- Carries the electrical rating and approval marks of a desktop device for as long as it lasts.
- Text and marks need a printed field of about 20 x 12 mm.
- Place: the level ceiling of the arch between the device's two legs, in smooth ABS, 9.4 mm above the desk. The flat part is about 34 mm wide and 41 mm deep.
- Should not be seen in normal use, but be readable when the device is turned over.
- Wiped now and then with a damp cloth; no other load.
- Goes on last, by hand, after the final test.
- 30,000 a year.

Polyester film takes print well and stands wiping, where paper would swell and tear. It comes with its own adhesive and is die cut on the liner, ready to peel at the end of the line.

The label measures 24 x 16 mm, which gives the printed field a 2 mm margin all round. On the flat of the arch this leaves more than 4 mm at each side, so a label set slightly crooked by hand still does not run up the curve toward a leg, where it would lift.

The corners have a 2 mm radius, because sharp ones catch on a cloth and peel first. At 0.1 mm thick, the film takes nothing that matters from the space under the arch.

The part in FreeCAD (millimetres):

```python
"""Rating label."""

import FreeCAD as App
import Part
from FreeCAD import Vector

CUT_R = 2  # corners of pads and films
LABEL_W, LABEL_D, LABEL_T = 24, 16, 0.1
width = LABEL_W
height = LABEL_D
radius = CUT_R
thickness = LABEL_T

flat = Part.makeBox(width, height, thickness, Vector(-width / 2, -height / 2, 0))
corners = [e for e in flat.Edges if e.BoundBox.XLength < 0.01 and e.BoundBox.YLength < 0.01]
flat = flat.makeFillet(radius, corners)

result = flat
Part.show(result)
```
